On a finger-sensing controller, this part joins a sensor's shaft to a crank plate above it. Heights are from the circuit board, and x points along the crank.

- Shaft: 6 mm across, flatted to 4.5 on the +x side from height 8 up, ending at 14. The part goes on by hand and must not slip under 5 N·mm.
- The sensor's body ends at height 5.5.
- A torsion spring lies round the shaft, 8.6 mm across, up to height 9.7. Its 0.6 mm leg stands upright at (4, −0.9) and ends at 12.2. It turns this part with up to 22 N·mm and should be hidden from above, together with its foot, which goes into the board and reaches 7.1 mm from the axis.
- Crank: a 3 mm plate with its underside at 19.3, a 2.8 mm centre hole and a slot 5.2 × 1.9 mm along x. A 2.5 × 8 thread-forming screw holds it down. It takes 27 N·mm. A rod jointed under its tip passes as near as 6 mm to the axis, at about height 16.
- Needed: 15,000 a year. One mould is available.

Shaft seat, spring room and crank drive all lie on one axis at different depths, and 15,000 a year fill a mould, so this is an ABS moulding. It parts at the skirt's rim.

The seat is 4 mm deep and 0.1 mm loose round the shaft's curved side. Three small ribs opposite the flat are crushed by 0.12 mm as the hub goes on, and push the shaft against its flat. That takes out the play without a tight bore.

Below the seat a recess 10.4 mm wide and 2.2 deep clears the spring, and a 14.4 mm skirt covers it from above. A 1.1 mm hole takes the leg. Above the skirt the hub narrows to 5.7 mm from the axis at the rod's height, which clears the rod by 0.3 mm.

On top, two dogs of 1.1 × 1.6 mm enter the crank's slot. At 27 N·mm each carries about 7 N, or 4 MPa in shear. The screw gets a 2.1 mm pilot hole, and its tip stops 0.3 mm above the shaft. A ring of coring 3.5 mm deep round the screw's boss leaves walls of about 1.5 mm there.

The part in CadQuery (millimetres):

```python
"""Hub. z = 0 is the skirt's rim, 7.8 above the circuit board."""

import cadquery as cq

KEY_W = 1.6
KEY_H = 2
KEY_FROM = 1.35
KEY_TO = 2.45
HUB_Z, HUB_H = 7.8, 11.5
HUB_TOP_D, HUB_FOOT_D, SKIRT_D, SKIRT_H, SKIRT_SLOPE = 11.2, 11.6, 14.4, 2, 1.3
HUB_RECESS_D, HUB_RECESS, HUB_PILOT, HUB_CORING = 10.4, 2.2, 2.1, (5.2, 8.4, 3.5)
DRAFT = 0.55
SHAFT_D = 6
SHAFT_FLAT = 4.5
SHAFT_TOP = 14
SEAT_PLAY, RIB_D, RIB_GRIP = 0.1, 0.8, 0.12  # three ribs are crushed as the hub goes on
RETURN_WIRE = 0.6
RETURN_R = 4
RETURN_KNEE = 0.9
RETURN_HUB_HOLE = (1.1, 2.8)

seat, top = SHAFT_TOP - HUB_Z, (0, 0, HUB_H)
hub = (
    cq.Workplane("XZ")
    .polyline([
        (HUB_RECESS_D / 2 + 0.1, 0),
        (SKIRT_D / 2, 0),
        (SKIRT_D / 2 - 0.05, SKIRT_H),
        (HUB_FOOT_D / 2, SKIRT_H + SKIRT_SLOPE),
        (HUB_TOP_D / 2, HUB_H),
        (0, HUB_H),
        (0, HUB_RECESS),
        (HUB_RECESS_D / 2, HUB_RECESS),
    ])
    .close()
    .revolve(360, (0, 0, 0), (0, 1, 0))
)

# two dogs drive the crank
dogs = (
    cq.Workplane("XY", origin=top)
    .rarray(KEY_FROM + KEY_TO, 1, 2, 1)
    .rect(KEY_TO - KEY_FROM, KEY_W)
    .extrude(KEY_H, taper=DRAFT)
)
hub = hub.union(dogs)

# coring round the screw's boss
coring = (
    cq.Sketch()
    .circle(HUB_CORING[1] / 2)
    .circle(HUB_CORING[0] / 2, mode="s")
    .rect(HUB_TOP_D, KEY_W + 0.4, mode="s")
)
hub = hub.cut(
    cq.Workplane("XY", origin=top).placeSketch(coring).extrude(-HUB_CORING[2], taper=2 * DRAFT)
)
floor = HUB_H - HUB_CORING[2]
hub = hub.edges(
    cq.selectors.BoxSelector((-HUB_TOP_D, -HUB_TOP_D, floor - 0.1), (HUB_TOP_D, HUB_TOP_D, floor + 0.1))
).fillet(0.5)

# seat for the potentiometer's 6 mm shaft, flatted to 4.5
shaft = (
    cq.Sketch()
    .circle(SHAFT_D / 2 + SEAT_PLAY)
    .push([(SHAFT_FLAT, 0)])
    .rect(SHAFT_D, SHAFT_D, mode="s")
)
hub = hub.cut(
    cq.Workplane("XY", origin=(0, 0, HUB_RECESS)).placeSketch(shaft).extrude(seat - HUB_RECESS, taper=DRAFT)
)
hub = hub.edges(
    cq.selectors.BoxSelector(
        (-4, -4, HUB_RECESS - 0.1), (4, 4, HUB_RECESS + 0.1), boundingbox=True
    )
).chamfer(0.4)

# the ribs push the shaft onto its flat
rib_h = seat - HUB_RECESS - 0.4
rib = (
    cq.Workplane("XZ")
    .polyline([(0, 0), (0.1, 0), (RIB_D / 2, 1), (RIB_D / 2, rib_h), (0, rib_h)])
    .close()
    .revolve(360, (0, 0, 0), (0, 1, 0))
)
ribs = (
    cq.Workplane("XY", origin=(0, 0, HUB_RECESS + 0.5))
    .polarArray((SHAFT_D + RIB_D) / 2 - RIB_GRIP, 110, 70, 3, fill=False)
    .eachpoint(lambda loc: rib.val().moved(loc), True)
)
hub = hub.union(ribs)

# takes the return spring's upper leg
hole, deep = RETURN_HUB_HOLE
leg = cq.Vector(RETURN_R, -RETURN_KNEE - (hole - RETURN_WIRE) / 2, HUB_RECESS)
hub = hub.cut(cq.Workplane(obj=cq.Solid.makeCone(hole / 2, hole / 2 - 0.03, deep, leg)))
hub = hub.cut(cq.Workplane(obj=cq.Solid.makeCone(hole / 2 + 0.3, hole / 2 - 0.1, 0.4, leg)))

# the screw's pilot hole and its lead-in
hub = hub.cut(
    cq.Workplane("XY", origin=top).circle(HUB_PILOT / 2).extrude(seat - HUB_H, taper=DRAFT)
)
hub = hub.cut(
    cq.Workplane(
        obj=cq.Solid.makeCone(HUB_PILOT / 2 - 0.1, KEY_FROM - 0.05, 0.6, cq.Vector(0, 0, HUB_H - 0.6))
    )
)

result = hub
```
